A greased duplex chain, 10B-2 with 50 links, joins sprockets of 13 and 22 teeth whose centres are fixed 256.5 mm apart. Something must take up its wear, set by hand and held by two M8 screws. Measured from the small sprocket's centre along the line of centres, these stand on that line at 127 and 157 mm.

At 142 mm the rollers' inner side is 40.8 mm from the line. The plates of the strand to be touched are 9.65 mm apart. The chain is slack on this side when the robot drives forward. In reverse it pulls with up to 5.0 kN, and presses on whatever holds it out of line. A cover leaves 86 mm from the line of centres. 120 a year.

A fixed shoe inside the loop is enough, since the adjustment is rare. It pushes the run outward, and the rollers ride on its edge.

I laser-cut it from 8 mm wear plate of 450 HB, because steel rollers rub on it. At 8 mm it runs between the chain's plates with 0.8 mm at each side. The edge is an arc of 80 mm radius, so that the chain bends over it gently; new, it sits 0.3 mm short of the rollers. The corners are rounded to 6 mm.

Two slots, 9 mm wide, give 22 mm of travel. At full travel the run is about 3.8 mm longer, 0.5% of the chain's 794 mm; past that the chain is replaced. There a reverse pull of 5.0 kN presses on the shoe with 5.0 x (22/142 + 22/114) = 1.7 kN, which the two screws hold by friction.

CAD program (build123d, mm):

```python
"""Chain shoe. The rollers of the chain's lower run ride on its arc; it is pushed out on its slots as the chain wears.

The origin is the small sprocket's centre. X runs along the line of centres to the large one, and Y points out to the lower run, so the part is drawn upside down.
"""

import math
from build123d import *

SIDES = (-1, 1)  # toward the small sprocket, toward the large one
CLEAR = {3: 3.4, 4: 4.5, 5: 5.5, 6: 6.6, 8: 9, 10: 11, 12: 13}  # clearance holes
CHAIN_PITCH = 15.875
SMALL_TEETH = 13
LARGE_TEETH = 22
CHAIN_ROLLER = 10.16
SHOE_X = 142
SHOE_W = 64
SHOE_R = 80
SHOE_T = 8
SHOE_TRAVEL = 22
SHOE_SCREWS = [(SHOE_X + s * 15, 0) for s in SIDES]
REAR_ARM_L = 256.5


def sharp_corners(sketch):
    """The corners of a sketch at which the outline kinks."""
    corners = []
    for vertex in sketch.vertices():
        point = Vector(vertex)
        ways = [e.tangent_at(t) for e in sketch.edges() for t in (0, 1) if (e.position_at(t) - point).length < 1e-4]
        if ways[0].cross(ways[1]).length > 0.02:
            corners.append(vertex)
    return corners


def pitch_radius(teeth):
    return CHAIN_PITCH / 2 / math.sin(math.pi / teeth)


small, large = pitch_radius(SMALL_TEETH), pitch_radius(LARGE_TEETH)
lean = math.asin((large - small) / REAR_ARM_L)
centre = (small + SHOE_X * math.sin(lean) - CHAIN_ROLLER / 2 - 0.3 - SHOE_R) / math.cos(lean)
with BuildPart() as shoe:
    with BuildSketch() as plate:
        with Locations((SHOE_X, -SHOE_TRAVEL - 11)):
            Rectangle(SHOE_W, SHOE_R, align=(Align.CENTER, Align.MIN))
        with Locations((SHOE_X, centre)):
            Circle(SHOE_R, mode=Mode.INTERSECT)
        fillet(sharp_corners(plate), 6)
        with Locations(*[(x, y - SHOE_TRAVEL / 2) for x, y in SHOE_SCREWS]):
            SlotCenterToCenter(SHOE_TRAVEL, CLEAR[8], rotation=90, mode=Mode.SUBTRACT)
    extrude(amount=SHOE_T / 2, both=True)

result = shoe.part
```
